A gripper shows its state by lamps inside its round head. This ring spreads their light and closes the housing there.

Heights count from the robot's flange, angles from the x axis. The ring fills the gap between two blue plastic parts, from z = 6 to z = 20, at about 46.5 mm radius. Each of them has a seat of 45.3 mm radius, 1.6 mm deep, to centre it. The upper part also has two ribs at ±90°, which lie over the ring down to z = 6.1. They are 7 mm wide at z = 20 and 6.6 mm at their tips, and reach in to 45.3 mm radius at z = 20.

Four M3 countersunk screws with 6.7 mm heads hold the gripper on the robot. They sit in the head, at 38 mm radius, z = 12 and 68°, 112°, 248° and 292°, and must go in and out with the ring in place. A cable enters at 0°, z = 15, through a grommet for a 6 mm hole. 1,500 a year.

Light has to pass and knocks must not crack it, so the ring is moulded in polycarbonate, mostly 2.1 to 2.5 mm thick.

At each end a spigot of 45.2 mm radius, 1.5 mm long, enters its neighbour's seat with 0.1 mm of play. The visible face between them has a radius of 46.2 to 46.4 mm, which gives it draft and sets it slightly behind its neighbours.

Two outside grooves at ±90° take the ribs. They widen from 7.2 to 7.5 mm toward the ribs' tips. They matter because the ring's holes must line up with the head: four of 7.2 mm let the screws pass, heads and all, so the gripper comes off without opening its housing. A fifth, 6 mm wide, takes the cable's grommet.

The holes point in five directions and would each need a slide in the mould. They are drilled afterwards.

CAD program (CadQuery, mm):

```python
"""Light band."""

import math
import cadquery as cq

SKIN = 2.5  # moulded covers
DECK_SCREWS, DECK_SCREW_LEVEL = (68, 112, 248, 292), 12  # these four radial screws hold the whole gripper on the robot
CUFF_R = 47
BAND_TOP = 6  # the edge nearer the robot, at the lower z
BAND_END = 20
LAP = 1.5
LAP_R = 45.2
CUFF_RIB = 7  # two ribs of the cuff cross the light band and clock it


def polar(r, degrees):
    return (r * math.cos(math.radians(degrees)), r * math.sin(math.radians(degrees)))


def radial(r, degrees, z):
    """A face that looks away from the z axis."""
    return cq.Plane((*polar(r, degrees), z), (0, 0, 1), (*polar(1, degrees), 0))


def turned(points):
    """The solid that a half section of (radius, z) sweeps about the z axis."""
    return cq.Workplane("XZ").polyline(points).close().revolve(360, (0, 0, 0), (0, 1, 0))


BAND_GROMMET = radial(CUFF_R - 0.6, 0, 15)
BAND_SECTION = [(CUFF_R - 0.4 - SKIN, BAND_TOP - LAP), (LAP_R, BAND_TOP - LAP), (LAP_R, BAND_TOP), (CUFF_R - 0.8, BAND_TOP),
                (CUFF_R - 0.6, BAND_END), (LAP_R, BAND_END), (LAP_R, BAND_END + LAP), (CUFF_R - 0.6 - SKIN, BAND_END + LAP)]
# face, diameter, depth
BAND_HOLES = [(BAND_GROMMET, 6, 4), *((radial(CUFF_R - 0.6, angle, DECK_SCREW_LEVEL), 7.2, 4) for angle in DECK_SCREWS)]


def across_band(section, widths):
    """What lies of a ring at ±90°, between two drafted sides; widths at the section's lowest and highest z."""
    top, end = widths
    low, high = (pick(z for _, z in section) for pick in (min, max))
    sides = (
        cq.Workplane("XZ")
        .polyline([(-top / 2, low - 0.1), (top / 2, low - 0.1), (end / 2, high + 0.1), (-end / 2, high + 0.1)])
        .close()
        .extrude(60, both=True)
    )
    return turned(section).intersect(sides)


def light_band_moulding():
    grooves = across_band([(LAP_R - 0.3, 0), (CUFF_R, 0), (CUFF_R, BAND_END), (LAP_R, BAND_END)], (CUFF_RIB + 0.6, CUFF_RIB + 0.2))
    return turned(BAND_SECTION).cut(grooves)


result = light_band_moulding()
for face, d, depth in BAND_HOLES:
    result = result.cut(cq.Workplane(face).circle(d / 2).extrude(-depth))
```
